- Two of these carry the handlebar of a hanging glass lifter from the bracket under its column.
- Datum: the column's axis; heights are from the foot of the column's barrel, 50 mm above the bracket.
- Bracket: two upright plates 12 mm thick, inner faces 78 mm to each side of the axis. Their rear edges are vertical, 66 mm behind the axis, and reach down to −178 mm.
- Crossbar: 30 mm square tube, its middle 273 mm behind the axis at −203 mm, tipped 11.5° so that its front face looks up along the arms.
- Air hoses lie along the inner side of one arm and a gas spring along that of the other. Neither arm may stand inside the bracket plates' inner faces.
- Load: 300 N down on one hand grip puts 593 N on the nearer arm at the crossbar, plus 20 N m.
- The gas spring's lug is welded to the inner face of its arm and to the crossbar. With the glass flat, the spring pushes the lug away from the bracket with 1910 N, in a line that lies 38 mm to the inner side of the arm's middle and passes 11 mm above it at the bracket.
- Yearly need: 240.

I use 30 × 20 × 2 mm S355 tube with the 30 mm side upright, since the load bends the arm downward. It matches the crossbar's height, so the joint there is a square cut. The other end is sawn at 11.5° to meet the bracket's vertical edge. The arm is 196 mm long on its centre line and has no holes.

Its inner face is flush with the bracket plate's, which leaves hoses and gas spring a straight run. The cost is that only 12 of the 20 mm of width meet the plate.

At the bracket the moment is 593 N × 207 mm + 20 N m = 143 N m. The full tube would see 107 MPa. The part of its wall that meets the plate has a section modulus of about 780 mm³ and sees about 185 MPa, roughly half of the steel's yield.

On the plate alone, the arm with the gas spring would be worse off. The spring adds 1910 N × 11 mm = 21 N m, which makes 164 N m and 210 MPa, and its pull along the arm adds 20 MPa. The spring lies 38 mm to the inner side of the tube's middle, which makes 73 N m, but the crossbar takes most of that, and the pull reaches the joint roughly in the tube's middle. This is 6.5 mm outside the middle of the joined wall, and so the pull bends the joint sideways by 12 N m, for another 90 MPa. About 320 MPa of the steel's 355 is too little margin. So I ask the bracket's designer for an S355 strip on that plate, 8 mm thick, 25 mm long and 32 mm high, with its middle at −161 mm. It is welded to the outer face, flush with the rear edge, before the arm is welded on, so that the whole tube end meets steel. The joint then sees about 135 MPa: 123 MPa from the 164 N m on the full tube, and 11 MPa from the pull. The arm itself stays the same on both sides.

It is welded at both ends and powder coated with the bracket.

The part in CadQuery (millimetres):

```python
"""Handle arm. The origin is on its centre line at the bracket's edge; z runs along the arm to the crossbar, and +x is its upper side."""

from math import cos, radians, tan
import cadquery as cq

CHEEK_REAR = 66
BAR_AT = (273, -203)
BAR_SLOPE = 11.5
BAR = 30
ARM_W = 20
ARM_ROOT = (BAR_AT[0] - CHEEK_REAR) / cos(radians(BAR_SLOPE))
HANDLE_ARM = (BAR, ARM_W, 2, 3, ARM_ROOT - BAR / 2, -BAR_SLOPE)


def tube(w, h, wall, r, length, mitre=0):
    rise = w / 2 * tan(radians(mitre))
    bore = (
        cq.Workplane("XY")
        .workplane(offset=-w)
        .rect(w - 2 * wall, h - 2 * wall)
        .extrude(length + 2 * w)
        .edges("|Z")
        .fillet(r - wall)
    )
    return (
        cq.Workplane("XZ")
        .polyline([(-w / 2, -rise), (w / 2, rise), (w / 2, length), (-w / 2, length)])
        .close()
        .extrude(h / 2, both=True)
        .edges("|Z")
        .fillet(r)
        .cut(bore)
    )


result = tube(*HANDLE_ARM)
```
